Design the top of a narrow steel cabinet, on which users put up to 5 kg and which they may grab by its front edge. Measure x from the centreline, y from mid-depth (front negative), z from the floor. It rests on side flanges at z 1073, which reach from x ±138.9 inward to ±124.4 and span y ±181.5. Each flange has hooks 6 mm wide and 10 mm long, pointing forward with 1.0 mm beneath them, centred at x ±130.9, y -155, -130, -105 and +140. Front posts, x ±138.9 inward to ±124.4, y -203 to -183, rise to z 1085 and should be hidden. The back lies on the plane y 203 and brings two ST3.5 screws at x ±130.9, z 1084. No fastener may show from the front or above. The works makes 20,000 a year and has little labour for hand-fed bends.

The hooks point forward, so the cap is lowered and slid rearward under them, and the two screws from the back then lock it. Nothing shows from the front or above.

It is a pan of 0.6 mm DC01, 280 x 407 mm, with flanges 22 mm high. The front flange laps over the posts with 0.5 mm between for the coat. Lips 340 mm long turn in under the sides and lie on the flanges; each has four windows of 7 x 12 mm that drop over the hooks. The lips stop short of the front posts. A 10 mm lip under the front edge gives the hand a fold to hold instead of a cut edge.

The rear flange has two extruded collars for the screws, and a 3 mm hole to hang the cap for coating. One die pierces, blanks and wipes up the three lips, which leaves four flanges for the brake; the corners are notched for them.

CAD program (CadQuery, mm):

```python
"""Top cap. Lies upside down, with its front at +y."""

import cadquery as cq

WIDTH, DEPTH, HEIGHT = 280, 410, 1095
PANEL_T = 0.6
BEND_R = 0.8
RELIEF_W, RELIEF_D = 1.5, 0.5  # a relief's width, and its reach past the bend
GAP = 0.2  # at the open corners of a pan
FIT = 0.5  # between two panels: room for the coat and the scatter of the bends
LIP = 10  # return under a front edge
COLLAR_D, COLLAR_H = 2.7, 0.9  # the extruded hole that a screw ST3.5 threads
HOOK_W, HOOK_L, HOOK_SEAT = 6, 10, 2  # lanced hook; the sheet under it stops this far from its root
CAP_H = 22
CASE_X = WIDTH / 2 - PANEL_T - FIT
CASE_Y = DEPTH / 2 - 2  # the cap's front and the back's screws make up the depth
POST_W = 14.5
BAY_X = CASE_X - POST_W
FLANGE_X = CASE_X - 8  # the hooks on the side flanges and the screws through the back
CAP_FRONT = CASE_Y + FIT + PANEL_T
CAP_LIP_Y, CAP_HOOK_YS = 170, (-155, -130, -105, 140)  # most hooks in front, where the cap is lifted
HANG_D, HANG_Z = 3, 1077  # back and cap hang by this hole when they are coated
CAP_SCREW_Z = HEIGHT - CAP_H / 2


def corner(t):
    """How far a relief reaches from the outside of a bend."""
    return t + BEND_R + RELIEF_D


CAP_WINDOW = (HOOK_W + 2 * FIT, HOOK_L + HOOK_SEAT)
CAP_WINDOW_YS = [HOOK_SEAT - HOOK_L / 2 - CAP_WINDOW[1] / 2 - y for y in CAP_HOOK_YS]
ON_BASE = (True, True, False)


def folded(plane, outside, end, height, reach, t, r=BEND_R):
    """A lip turned inward from the top of a flange, with its bend rounded inside and outside."""
    return (
        cq.Workplane(plane)
        .moveTo(outside, height - corner(t))
        .lineTo(outside, height - r - t)
        .tangentArcPoint((-r - t, r + t))
        .lineTo(end, height)
        .lineTo(end, height - t)
        .lineTo(outside - r - t, height - t)
        .tangentArcPoint((r, -r))
        .lineTo(outside - t, height - corner(t))
        .close()
        .extrude(reach, both=True)
    )


def pan(length, width, height, t):
    """A sheet on z = 0 with four flanges turned up; those along x cover the ends of the others."""
    sheet = cq.Workplane("XY").box(length, width, height, centered=ON_BASE).faces("<Z").edges().fillet(BEND_R + t)
    hollow = (
        cq.Workplane("XY", origin=(0, 0, t))
        .box(length - 2 * t, width - 2 * t, height, centered=ON_BASE)
        .faces("<Z")
        .edges()
        .fillet(BEND_R)
    )
    reliefs = (
        cq.Workplane("XY")
        .rarray(length - corner(t), width - corner(t), 2, 2)
        .rect(corner(t), corner(t))
        .extrude(corner(t))
    )
    gaps = cq.Workplane("XY").rarray(length - t, width - 2 * t - GAP, 2, 2).rect(t, GAP).extrude(height)
    return sheet.cut(hollow).cut(reliefs).cut(gaps)


cap = pan(WIDTH, CAP_FRONT + CASE_Y, CAP_H, PANEL_T).translate((0, (CAP_FRONT - CASE_Y) / 2, 0))

# lips under the front and the sides, between reliefs
cap = cap.cut(cq.Workplane("XY", origin=(0, CAP_FRONT, CAP_H)).box(2 * BAY_X, LIP, 2 * corner(PANEL_T)))
cap = cap.cut(
    cq.Workplane("XY", origin=(0, 0, CAP_H)).box(WIDTH, 2 * (CAP_LIP_Y + RELIEF_W), 2 * corner(PANEL_T))
)
front_lip = folded("YZ", CAP_FRONT, CAP_FRONT - LIP, CAP_H, BAY_X - RELIEF_W, PANEL_T)
side_lip = folded("XZ", WIDTH / 2, BAY_X, CAP_H, CAP_LIP_Y, PANEL_T)
cap = cap.union(front_lip).union(side_lip).union(side_lip.mirror("YZ"))

# windows for the sides' hooks, and collars for the back's screws
cap = cap.cut(
    cq.Workplane("XY", origin=(0, 0, CAP_H))
    .pushPoints([(s * FLANGE_X, y) for s in (-1, 1) for y in CAP_WINDOW_YS])
    .rect(*CAP_WINDOW)
    .extrude(-PANEL_T)
)
screws = [(s * FLANGE_X, HEIGHT - CAP_SCREW_Z) for s in (-1, 1)]
cap = cap.union(
    cq.Workplane("XZ", origin=(0, PANEL_T - CASE_Y, 0))
    .pushPoints(screws)
    .circle((COLLAR_D + PANEL_T) / 2)
    .extrude(-COLLAR_H)
)
back = cq.Workplane("XZ", origin=(0, -CASE_Y, 0))
cap = cap.cut(back.pushPoints(screws).circle(COLLAR_D / 2).extrude(-(COLLAR_H + PANEL_T)))
cap = cap.cut(back.center(0, HEIGHT - HANG_Z).circle(HANG_D / 2).extrude(-PANEL_T))

result = cap
```
